When a fan motor jams, 40 l/min must escape from inlet to return past a spring-loaded poppet. Design the seat it closes on; 4,000 a year.

Datum: the floor of a 14.5 mm chamber in the aluminium body, open to the return. Below the floor an 11 mm bore goes 15 mm deep. The 13 mm inlet gallery cuts 3 mm into its side: the gallery runs square to the bore, centred 9.5 mm below the floor and 9 mm to one side of the bore's axis. An M10 x 1 thread follows, to 29 mm.

The poppet closes on a 5 mm circular edge 5.5 mm above the floor. Its 4.97 mm piston, 10 mm long, runs from 7 to 17 mm below the floor and needs a close bore as guide and damper. Oil must enter between piston and edge.

Inlet pressure reaches 250 bar and lifts the seat with up to 2.4 kN. The poppet hammers the edge. The seat must unscrew through the chamber.

The edge takes hammering and a fast jet, while the thread must stay tough. I turn the seat from 42CrMo4 and induction harden only the seating end.

One 5 mm bore runs right through and is honed. Its upper edge is the valve seat and its lower part guides the piston with 0.03 mm of play, so both are on one axis.

A collar 13.5 mm across seals on the chamber's floor. Below it the neck is 8.7 mm, which leaves a 1.15 mm ring of space for inlet oil in the 11 mm bore. The oil enters through a 4.5 mm cross hole centred 4 mm below the floor, so it ends above the piston. The M10 x 1 thread engages over about 11 mm and holds the seat down.

Above the collar a 9 mm hexagon, 3.5 mm high, takes a socket that fits the chamber. The roots on both sides of the collar have 0.5 mm radii.

CAD program (FreeCAD, mm):

```python
"""Relief seat. M10 x 1, set with thread locker. The collar seals on the chamber's floor, and oil enters by the cross hole.

The bore's edge in the hexagon is the seat; its other end is the poppet's dashpot."""

import math

import FreeCAD as App
import Part
from FreeCAD import Vector

SEAT_D = 10
SEAT_L = 27
SEAT_NECK_D, SEAT_NECK_L, SEAT_COLLAR_D, SEAT_COLLAR_H, SEAT_HEX, SEAT_HEAD_H = 8.7, 15, 13.5, 2, 9, 5.5
SEAT_BORE = 5
SEAT_HOLE_D = 4.5
SEAT_HOLE_Z = -4
SEAT_ROOT_R = 0.5


def turned(outline):
    """A solid of revolution about Z from (diameter, z) corners."""
    points = [Vector(d / 2, 0, z) for d, z in outline]
    face = Part.Face(Part.makePolygon(points + points[:1]))
    return face.revolve(Vector(0, 0, 0), Vector(0, 0, 1), 360)


seat = turned([(0, SEAT_COLLAR_H), (SEAT_COLLAR_D, SEAT_COLLAR_H), (SEAT_COLLAR_D, 0), (SEAT_NECK_D, 0), (SEAT_NECK_D, -SEAT_NECK_L),
               (SEAT_D, -SEAT_NECK_L), (SEAT_D, 0.7 - SEAT_L), (SEAT_D - 1.4, -SEAT_L), (0, -SEAT_L)])

corner_r = SEAT_HEX / 2 / math.cos(math.radians(30))
corners = [Vector(corner_r * math.cos(math.radians(60 * i)), corner_r * math.sin(math.radians(60 * i)), SEAT_COLLAR_H)
           for i in range(6)]
hexagon = Part.Face(Part.makePolygon(corners + corners[:1]))
seat = seat.fuse(hexagon.extrude(Vector(0, 0, SEAT_HEAD_H - SEAT_COLLAR_H))).removeSplitter()

# The roots of the neck and the hexagon, without the collar's own rims
roots = [e for e in seat.Edges
         if min(abs(e.CenterOfMass.z), abs(e.CenterOfMass.z - SEAT_COLLAR_H)) < 1e-4
         and e.Length < math.pi * SEAT_D]
seat = seat.makeFillet(SEAT_ROOT_R, roots)

bore = Part.makeCylinder(SEAT_BORE / 2, SEAT_L + SEAT_HEAD_H + 2, Vector(0, 0, -SEAT_L - 1))
cross_hole = Part.makeCylinder(SEAT_HOLE_D / 2, SEAT_COLLAR_D, Vector(-SEAT_COLLAR_D / 2, 0, SEAT_HOLE_Z), Vector(1, 0, 0))
seat = seat.cut(bore).cut(cross_hole)

result = seat.removeSplitter()
Part.show(result)
```
